- Two arms of a quadcopter converge at each motor. This part joins them to each other and to the plates above and below.
- Datum: motor axis, x outward; heights from the arms' lower edge.
- Arms: 3 mm thick, on edge. Their middle planes pass through the axis and run inward at 19° either side of -x.
- Each arm has a 3.2 mm hole, 18.5 mm from the axis at height 6, for an M3 x 6 screw from outside.
- Plates: at heights 0 and 12, drawn together by an upright M3 screw at x = -15.3, y = 0.
- Load: shares 17 N of thrust with two other supports; crash blows along and across the arms.
- Used outdoors. 6,000 needed a year.

The space between the arms is a wedge, so the part is one too: its flanks lie flat on both inner faces and set the 38° between them. It runs from x = -12 to -21.8 and widens from 5 to nearly 12 mm. Its 12 mm height also spaces the plates, so the upright screw clamps solid metal.

Each arm screw enters square to its flank. It has 3 mm left after passing the arm, so the M3 thread is 3.8 mm deep and the drilling 4.4 mm. As drawn, with flat ends, the two drillings stop 0.08 mm apart in the middle; the point of an ordinary drill runs 0.75 mm further and breaks through there. That does no harm, since the screws end 3 mm deep and stay 2.5 mm apart. The upright hole is plain, 3.2 mm, and about 0.9 mm of metal remains between it and each thread.

The loads are modest, so 6061-T6 is enough. It is milled from bar with both flanks cut in one set-up, since their angle aligns the motor; then it is faced to height and cross-drilled in a jig.

The model, in CadQuery:

```python
"""Cage wedge."""

from math import cos, radians, sin, tan
import cadquery as cq

PLATE_T = 3
CAGE_GAP = 12
M3_CLEAR = 3.2
ARM_SPLAY = 19
ARM_SCREW_AT = 18.5
WEDGE_SCREW_AT, WEDGE_FROM, WEDGE_TO = -15.3, -12, -21.8
WEDGE_THREAD, WEDGE_DRILL = 3.8, 4.4
EDGE_R = 0.4


def along_arm(s, out, side):
    """A point measured from the motor axis: s along the arm on that side, and out from its middle plane."""
    a = radians(ARM_SPLAY)
    return -s * cos(a) + out * sin(a), side * (s * sin(a) + out * cos(a))


def flank(x):
    return -x * tan(radians(ARM_SPLAY)) - PLATE_T / 2 / cos(radians(ARM_SPLAY))


wedge = (
    cq.Workplane("XY")
    .polyline([
        (WEDGE_FROM, flank(WEDGE_FROM)),
        (WEDGE_TO, flank(WEDGE_TO)),
        (WEDGE_TO, -flank(WEDGE_TO)),
        (WEDGE_FROM, -flank(WEDGE_FROM)),
    ])
    .close()
    .extrude(CAGE_GAP)
    .edges("|Z and >X").fillet(1)
    .edges("|Z and <X").fillet(EDGE_R)
    .faces(">Z").workplane(origin=(WEDGE_SCREW_AT, 0, CAGE_GAP))
    .hole(M3_CLEAR)
)

for side in (1, -1):
    screw = cq.Plane(
        origin=(*along_arm(ARM_SCREW_AT, -PLATE_T / 2, side), CAGE_GAP / 2),
        xDir=(0, 0, 1),
        normal=(*along_arm(0, -1, side), 0),
    )
    wedge = wedge.cut(cq.Workplane(screw).circle(1.5).extrude(WEDGE_THREAD))
    wedge = wedge.cut(cq.Workplane(screw).circle(1.25).extrude(WEDGE_DRILL))

result = wedge
```
